Please design the 40 litre pesticide tank of a spraying drone; 20,000 a year. It lifts out upward. Datum: ground under the aircraft's middle, x right, y forward, z up.

Two beams, 30 wide and 64 deep, run at x ±171. Their centre line is at z 495 at y 0 and falls 15 degrees forward. The tank rests on three seats, each a load cell that weighs it, square to the beams, 18 mm above (±171, -11, 531) and (0, 263, 458). On each stands a cone, 17 mm narrowing to 9, 12 high.

Fittings, all welded on but the float switch, need holes: filler 84 mm, on top at (-124, 85); outlet 24 mm, in the floor at (0, -32); float switch 8.5 mm at (-45, -15); a 19 mm hold-down cup in each flank at y 78, z 423, pulled with 650 N.

Keep clear of the battery behind y -105, the hood forward of y 296, the front frame forward of y 248 under the front seat, folded arms beyond x ±210 and pumps below z 220. The folded arms' blades hang over the tank's top edges, in to x ±185 and down to z 685. Two guides, 5 mm wide and 52 high, stand square on the beams, the foot of their backs at (±171, 237, 465). On each beam's inner face four screw heads stand 2.2 mm proud, at y -92, -86, 122 and 128.

HDPE stands the chemicals and takes welded fittings. I mould it rotationally, because the shape steps in sharply at the beams and has deep sockets. A blown wall would thin there, while this one stays near 3 mm.

The body is in two widths. Below, it is about 300 mm wide and passes between the beams with at least 5 mm a side, or 4 at the screw heads. Above, it spreads to almost 400 mm over them, which gives the volume and the shoulder that rests on the seats. By estimate it holds 43.8 litres to the brim, so 40 fit without spilling.

Three tapered sockets are moulded into the shoulder and find the cones as the tank comes down. Only the front one is close all round, with 0.16 mm to its cone. Rotational moulding holds the 342 mm between the rear two to 0.5 % at best, which is 1.7 mm either way, so with three such sockets the tank could hang 2 mm above its seats. The right socket is therefore a slot, 3 mm longer at each end on the line to the front one, and the left socket is 3 mm wider all round. The front socket and the slot place the tank; the left one only clears its cone. Its mouth is 23 mm across, which leaves a ring 2.4 mm wide on the seat's 28 mm plate: a third of the full tank's weight, some 150 N, presses there with 0.8 N/mm², which HDPE bears. Two flutes up to 8.4 mm deep in each flank, and a trough along the roof, stiffen the flat walls. A raised round seat gives the filler a flat face to weld on.

The mould parts round the shoulder. The holes are cut afterwards, so their positions don't depend on shrinkage in the mould. There are no baffles, so sloshing has to be tested.

CAD program (build123d, mm):

```python
"""Tank."""

import math
from collections import namedtuple
from functools import cache
from build123d import *

SIDES = (1, -1)
BEAM_SLOPE, BEAM_HEIGHT = 15, 495  # the beams fall toward the nose; their centre line at y = 0
FINE_PITCH = {16: 1.5}  # ISO 261 fine
PITCH = {2.5: 0.45, 3: 0.5, 4: 0.7, 5: 0.8, 6: 1, **FINE_PITCH}  # ISO 261 coarse
X = Vector(1, 0, 0)
Z = Vector(0, 0, 1)
HERE, FLIP = Location(), Rot(X=180)
ALONG_X, ALONG_Y = Plane.YZ.location, Rot(X=-90)  # sketches in (y, z) and in (x, -z)


def tan(degrees):
    return math.tan(math.radians(degrees))


def point(at, *xyz):
    return (at * Pos(*xyz)).position


def way(at, *xyz):
    return point(at, *xyz) - at.position


def facing(origin, direction):
    """A place whose z points along direction."""
    return Plane(Vector(origin), z_dir=Vector(direction)).location


def sided(side, xyz):
    x, y, z = xyz
    return Vector(side * x, y, z)


BEAM = Pos(Z=BEAM_HEIGHT) * Rot(X=-BEAM_SLOPE)
Drill = namedtuple("Drill", "at along d depth kind", defaults=["through"])  # through, flat, ream, tap or blind tap


def outline(corners, grow=0):
    """A face through corners (x, y) or (x, y, radius), with every edge moved out by grow."""
    spots = [Vector(*c[:2]) for c in corners]
    sense = math.copysign(1, sum(a.cross(b).Z for a, b in zip(spots, spots[1:] + spots[:1])))
    bends = []
    for k, corner in enumerate(corners):
        come, go = (spots[k] - spots[k - 1]).normalized(), (spots[(k + 1) % len(spots)] - spots[k]).normalized()
        spot = spots[k] + (come + go).cross(Z) * (sense * grow / (1 + come.dot(go)))
        if len(corner) > 2:
            radius, half = corner[2] + grow * math.copysign(1, sense * come.cross(go).Z), math.radians(come.get_angle(go)) / 2
            middle = spot + (go - come).normalized() * (radius / math.cos(half) - radius)
            bends.append((spot - come * (radius * math.tan(half)), middle, spot + go * (radius * math.tan(half))))
        else:
            bends.append((spot,))
    edges = []
    for k, bend in enumerate(bends):
        edges.append(Edge.make_line(bends[k - 1][-1], bend[0]))
        if len(bend) > 1:
            edges.append(Edge.make_three_point_arc(*bend))
    return Face(Wire(edges))


def rect(x0, x1, y0, y1, *radius):
    return [(x0, y0, *radius), (x1, y0, *radius), (x1, y1, *radius), (x0, y1, *radius)]


def feature(solid, at, mode):
    placed = at * solid
    if mode != Mode.PRIVATE:
        add(placed, mode=mode)
    return placed


def prism(corners, z0, z1, draft=0, at=HERE, mode=Mode.ADD, grow=0):
    """Extrudes an outline from z0 to z1; with draft it narrows on the way."""
    foot = Pos(Z=z0) * outline(corners, grow)
    if not draft:
        return feature(Solid.extrude(foot, Z * (z1 - z0)), at, mode)
    head = Pos(Z=z1) * outline(corners, grow - abs(z1 - z0) * tan(draft))
    return feature(Solid.make_loft([foot.outer_wire(), head.outer_wire()], ruled=True), at, mode)


def turned(profile, at=HERE, mode=Mode.ADD):
    """Revolves a profile of (radius, z) or (radius, z, fillet) about z."""
    return feature(Solid.revolve(Plane.XZ * outline(profile), 360, Axis.Z), at, mode)


def post(d, z0, z1, draft=0, at=HERE, mode=Mode.ADD):
    """A round boss or core, d across at z0, which narrows toward z1 by its draft."""
    return turned([(0, z0), (d / 2, z0), (d / 2 - abs(z1 - z0) * tan(draft), z1), (0, z1)], at, mode)


def tap_drill(hole):
    """Diameter and depth of the drill that goes before a tap."""
    return round(hole.d - PITCH[hole.d], 2), hole.depth + 4 * PITCH[hole.d]


def drilled(holes):
    """Cuts a table of holes; threads are drawn at their major diameter."""
    cutters = []
    for hole in holes:
        floor = [(0, hole.depth)]
        if hole.kind == "blind tap":
            d, depth = tap_drill(hole)
            floor = [(d / 2, hole.depth), (d / 2, depth - 0.3 * d), (0, depth)]
        cutters.append(turned([(0, -0.5), (hole.d / 2, -0.5), (hole.d / 2, hole.depth), *floor], facing(hole.at, hole.along), Mode.PRIVATE))
    add(cutters, mode=Mode.SUBTRACT)


def creases(part, degrees=1):
    """The edges at which two faces meet at more than this angle."""
    sides = {}
    for face in part.faces():
        for edge in face.edges():
            sides.setdefault(edge, []).append(face)
    return [edge for edge, pair in sides.items() if len(pair) == 2 and pair[0].normal_at(edge @ 0.5).get_angle(pair[1].normal_at(edge @ 0.5)) > degrees]


def faceted(facets, radius, inset=0):
    """A convex body, symmetric in x, behind facets (point, outward normal), its edges rounded; inset gives the inside of a wall."""
    body = Solid.make_box(2000, 2000, 2000, Plane((-1000, -1000, -500)))
    for spot, normal in facets:
        for side in SIDES if normal[0] else (1,):
            out = sided(side, normal).normalized()
            body = body.split(Plane(sided(side, spot) - out * radius, z_dir=out), keep=Keep.BOTTOM)
    return body.offset_3d([], radius - inset, kind=Kind.ARC)


BEAM_IN = 156
BEAM_OUT = 186
BEAM_HALF = 32
BEAM_X = (BEAM_IN + BEAM_OUT) / 2
CELL_H = 30
CELL_TIP = 9
CELL_CONE = 18
SOCKET_PLAY = 3  # the mould holds the distance between the rear sockets to 1.7 either way
LOAD_CELLS = [BEAM * Pos(side * BEAM_X, -20, BEAM_HALF) * Rot(Z=90) for side in SIDES] + [BEAM * Pos(0, 264, BEAM_HALF)]
BEAMS = [BEAM * Pos(X=side * BEAM_X) for side in SIDES]
TANK_LATCH_Y, TANK_LATCH_DROP = 94, 18  # along the beam; under it
PLUNGER_THREAD = 26
PLUNGER_PIN = 8
BRACKET_HALF = PLUNGER_THREAD / 2
BRACKETS = [at * Pos(0, TANK_LATCH_Y, -BEAM_HALF) * Rot(Z=90 - 90 * side) * FLIP for at, side in zip(BEAMS, SIDES)]  # x outward, z down
TANK_LATCHES = [at * facing((BRACKET_HALF, 0, TANK_LATCH_DROP), X) for at in BRACKETS]
TANK_WALL, TANK_EDGE, TANK_SHOULDER, TANK_FLOOR = 3, 14, 50, 226
TANK_BACK = Plane((0, -70, TANK_FLOOR), x_dir=X, z_dir=(0, -1, -0.06)).location  # y up the wall, z out of it
TANK_UPPER = [((198, 0, 560), (1, 0, 0.02)), ((0, -102, 600), (0, -1, 0.02)), ((0, 0, 680), (0, 0.06, 1)), ((0, 110, 674), (0, 0.42, 1)),
              ((0, 291, 500), (0, 1, 0.05)), ((198, 226, 540), (0.55, 1, 0.05)), ((198, 0, 652), (1, 0.06, 1)), ((198, -78, 600), (1, -1, 0.03)),
              ((198, 120, 640), (1, 0.44, 1)), (tuple(point(BEAM, 0, 0, TANK_SHOULDER)), tuple(way(BEAM, 0, 0, -1)))]
TANK_LOWER = [((149, 0, 450), (1, 0, -0.02)), (tuple(TANK_BACK.position), tuple(way(TANK_BACK, 0, 0, 1))), ((0, 243, 400), (0, 1, -0.02)),
              ((0, 0, TANK_FLOOR), (0, 0, -1)), ((0, 10, TANK_FLOOR), (0, 0.17, -1)), ((149, 0, 262), (1, 0.14, -0.8)), ((0, 0, 600), (0, 0.15, 1))]
TANK_FLUTES, TANK_SADDLE = (25, 135), [(-40, 18, 12), (52, 18, 12), (90, -20), (-78, -20)]
TANK_PANEL, TANK_PANEL_X = [(-50, 588, 12), (170, 529, 12), (170, 700), (-50, 700)], 194.5
NECK = Pos(-124, 85)
NECK_SEAT = 686
NECK_HOLE = 84
PUMP_Y = -32
DRAIN_D = 24
FLOAT_AT = Pos(-45, -15, TANK_FLOOR)
CATCH_BORE = 13
CATCH_D = 19
CATCH_LIFT = 2


def catch_place(side, latch):
    """On the tank's side wall, with z out of it."""
    (x0, _, z0), normal = TANK_LOWER[0]
    z = latch.position.Z + (CATCH_BORE - PLUNGER_PIN) / 2 - CATCH_LIFT
    return facing(sided(side, (x0 - normal[2] * (z - z0), latch.position.Y, z)), sided(side, normal))


CATCHES = [catch_place(side, latch) for side, latch in zip(SIDES, TANK_LATCHES)]
TANK_HOLES = [Drill(*hole, TANK_WALL + 1, "flat") for hole in (((0, PUMP_Y, TANK_FLOOR), Z, DRAIN_D), (FLOAT_AT.position, Z, 8.5), (point(NECK, 0, 0, NECK_SEAT), -Z, NECK_HOLE),
                                                               *[(at.position, way(at, *-Z), CATCH_D) for at in CATCHES])]


@cache
def tank_body(inset):
    with BuildPart() as body:
        add(faceted(TANK_UPPER, TANK_EDGE, inset))
        prism(TANK_SADDLE, -200, 400, at=Pos(Z=680) * Rot(X=-3.5) * ALONG_Y, mode=Mode.SUBTRACT, grow=inset)
        fillet(creases(body.part), 7 - inset)
        add(faceted(TANK_LOWER, 16, inset))
        turned([(0, 640), (62 - inset, 640), (61 - inset, NECK_SEAT - inset, 5.5 - inset), (0, NECK_SEAT - inset)], NECK * Rot(Z=-60))
        fillet(creases(body.part), 2 + inset)
        for side in SIDES:
            for y in TANK_FLUTES:
                prism(rect(y - 16, y + 16, 150, 420), side * (140 - inset), side * 152, -55, ALONG_X, Mode.SUBTRACT, grow=0.5 * inset)
            prism(TANK_PANEL, side * (TANK_PANEL_X - inset), side * 202, -55, ALONG_X, Mode.SUBTRACT, grow=0.5 * inset)
        # Its sockets sit on the cells' cones, and the two latches keep them there. The front one and the right one's slot place the tank
        right, left, front = LOAD_CELLS
        r, top = CELL_TIP / 2, CELL_H + 0.5 + inset
        for at, play in ((left, SOCKET_PLAY), (front, 0)):
            post(CELL_TIP + 2 * play + 1.5 * inset, top, 10, -CELL_CONE, at, Mode.SUBTRACT)
        toward = (right.inverse() * front).position
        along = right * Rot(Z=math.degrees(math.atan2(toward.Y, toward.X)))
        prism(rect(-r - SOCKET_PLAY, r + SOCKET_PLAY, -r, r, r - 0.1), top, 10, -CELL_CONE, along, Mode.SUBTRACT, grow=0.75 * inset)
    return body.part


with BuildPart() as tank:
    add(tank_body(0))
    add(tank_body(TANK_WALL), mode=Mode.SUBTRACT)
    drilled(TANK_HOLES)

result = tank.part
```
